The upper housing of a battery vacuum lifter, welded into its X frame. From the hub's axis: x sideways, z up, y back from the arms' front.

- Arms: 60 mm square, 37.5 degrees either side of upright. The housing rests between them.
- Inside: a battery 151 wide, 65 deep and 94 high on a 3 mm bar. Above it a pump on its shelf, 125 wide, 110 deep and 100 high, held by two M5 screws through the front at x = -22 and 36, z = 293.
- Handles: 20 mm tubes, one entering each side at y = 103, z = 360, welded there to the wall and to a steel pad inside it. Each pad is 8 mm thick, 32 high and 40 deep, and is welded to the wall and to the housing's outer end.
- Right wall: a meter (29 mm hole) and a switch (20 mm hole).
- Toward the hub: an 8 mm hose in a grommet (12 mm hole) and an M16 cable gland.
- Rear: a removable cover over a gasket, screwed to both ends with M5 at x = ±45, y = 116.

The fixed lift bar passes at y = 153. Rain must drain when the front faces down. 400 yearly.

The battery sets the width: 151 mm plus 2.5 mm each side and two 2 mm walls makes 160. Battery and pump stacked, with room for wiring, need 228 mm of height. At that width the two inner corners meet the arms at z = 154, where they are welded.

The box is laser-cut and folded from one blank of 2 mm DC01, which bends to a 2 mm inner radius and welds cleanly to the frame. The corners are welded tight. A moulded box would need a tool and could not be welded to arms and handles.

It is open at the back and 114 mm deep, so battery and pump go in from the same side. The ends have 6.4 mm holes for pressed-in M5 nuts, since 2 mm sheet is too thin to tap.

The handles' holes are 24 mm for a 20 mm tube, and the weld fills the ring, down to the pad behind it. The pad takes the handle's moment from the thin wall into the housing's end. Eight slots of 20 × 3 mm near the inner end of the front let out the air that the pump blows into the housing, and let water out when the front faces down.

The part in FreeCAD (millimetres):

```python
"""Power housing."""

import math
import FreeCAD as App
import Part
from FreeCAD import Vector

ARM_ANGLE = 37.5  # from upright
ARM = 60
SIN, COS = math.sin(math.radians(ARM_ANGLE)), math.cos(math.radians(ARM_ANGLE))
WELD_PLAY = 0.3  # between pieces that are welded
BOX_W, BOX_H, BOX_D, BOX_FRONT = 160, 228, 116, 10
BOX_Z = round((ARM + WELD_PLAY + BOX_W * COS) / (2 * SIN) + BOX_H / 2, 1)  # its two inner corners lie on the arms
SHEET, BEND_R, SEAM = 2, 2, 0.2
BEND = SHEET + BEND_R
LID_SCREW_X = 45
LID_SCREW_Y = 116
GASKET_GAP = 2
VENT, VENT_PITCH, VENTS = (20, 3), 8, 4  # slots in the front, which drain the housing when its front faces down
VENT_AT = (60, -88)  # x, z from the housing's middle
M5_CLEAR = 5.5
CLINCH_M5 = 6.4
SHELF_SCREWS = [(-22, 293), (36, 293)]  # x, z
METER_AT = (62, 353)
METER_HOLE = 29
SWITCH_AT = (62, 295)
HANDLE_Z = 360
HANDLE_Y = 103
HANDLE_HOLE = 24
POWER_HOSE_AT, POWER_CABLE_AT = (-20, 28), (12, 28)  # x, y
GLAND_HOLE = 16.5
SWITCH_HOLE = 20  # hole in the panel
RUBBER_HOLE = 12  # hole in the panel
RIGHT, FRONT, BOTTOM = Vector(1, 0, 0), Vector(0, -1, 0), Vector(0, 0, -1)
SIDES = (-1, 1)


def rounded(width, front, back, length, radius):
    """A block along z, centred on x and z, with its two front edges rounded."""
    block = Part.makeBox(width, back - front, length, Vector(-width / 2, front, -length / 2))
    edges = [e for e in block.Edges if abs(e.CenterOfMass.y - front) < 1e-4 and abs(e.CenterOfMass.z) < 1e-4]
    return block.makeFillet(radius, edges)


def drilled(d, depth, point, way):
    """A hole to cut into a face of a piece, where way points out of the face."""
    return Part.makeCylinder(d / 2, depth, point, way * -1)


def channel(width, height, length):
    """A folded U along z: its outside is width by height, and it opens toward +y."""
    outside = rounded(width, 0, height, length, BEND)
    return outside.cut(rounded(width - 2 * SHEET, SHEET, height, length, BEND_R))


def slot(x, z):
    """A vent through the front, with its middle at x, z."""
    length, width = VENT
    r = width / 2
    half = length / 2 - r
    outline = Part.Wire([
        Part.LineSegment(Vector(x - half, 0, z - r), Vector(x + half, 0, z - r)).toShape(),
        Part.Arc(Vector(x + half, 0, z - r), Vector(x + half + r, 0, z), Vector(x + half, 0, z + r)).toShape(),
        Part.LineSegment(Vector(x + half, 0, z + r), Vector(x - half, 0, z + r)).toShape(),
        Part.Arc(Vector(x - half, 0, z + r), Vector(x - half - r, 0, z), Vector(x - half, 0, z - r)).toShape(),
    ])
    return Part.Face(outline).extrude(Vector(0, SHEET, 0))


def housing_box(inner_end, hose_at, cable_at):
    """A box folded from one blank and welded at its corners, open at the back; its origin is the middle of its front, and inner_end points to the hub."""
    deep = BOX_D - GASKET_GAP
    box = channel(BOX_W, deep, BOX_H - 2 * BEND)
    pieces = [channel(BOX_H, deep, BOX_W - 2 * BEND).rotated(Vector(0, 0, 0), Vector(0, 1, 0), 90)]
    side_h = BOX_H - 2 * (SHEET + SEAM)
    for side in SIDES:
        x = side * (BOX_W - SHEET) / 2
        pieces.append(Part.makeBox(SHEET, deep - BEND, side_h, Vector(x - SHEET / 2, BEND, -side_h / 2)))
    for side in SIDES:
        z = side * (BOX_H - SHEET) / 2
        pieces.append(Part.makeBox(BOX_W, deep - BEND, SHEET, Vector(-BOX_W / 2, BEND, z - SHEET / 2)))
    box = box.multiFuse(pieces).removeSplitter()

    holes = []
    for side in SIDES:
        holes.append(Part.makeCylinder(CLINCH_M5 / 2, BOX_H, Vector(side * LID_SCREW_X, LID_SCREW_Y - BOX_FRONT, -BOX_H / 2)))
    handle_at = inner_end * (BOX_Z - HANDLE_Z) + Vector(-BOX_W / 2, HANDLE_Y - BOX_FRONT, 0)
    holes.append(Part.makeCylinder(HANDLE_HOLE / 2, BOX_W, handle_at, RIGHT))
    for (x, y), hole in ((hose_at, RUBBER_HOLE), (cable_at, GLAND_HOLE)):
        holes.append(drilled(hole, SHEET, inner_end * (BOX_H / 2) + Vector(x, y - BOX_FRONT, 0), inner_end))
    for side in SIDES:
        for i in range(VENTS):
            holes.append(slot(side * VENT_AT[0], VENT_AT[1] + (i - (VENTS - 1) / 2) * VENT_PITCH))
    return box.cut(holes)


housing = housing_box(BOTTOM, POWER_HOSE_AT, POWER_CABLE_AT)
for x, z in SHELF_SCREWS:
    housing = housing.cut(drilled(M5_CLEAR, SHEET, Vector(x, 0, z - BOX_Z), FRONT))
for (y, z), hole in ((METER_AT, METER_HOLE), (SWITCH_AT, SWITCH_HOLE)):
    housing = housing.cut(drilled(hole, SHEET, Vector(BOX_W / 2, y - BOX_FRONT, z - BOX_Z), RIGHT))

result = housing.removeSplitter()
Part.show(result)
```
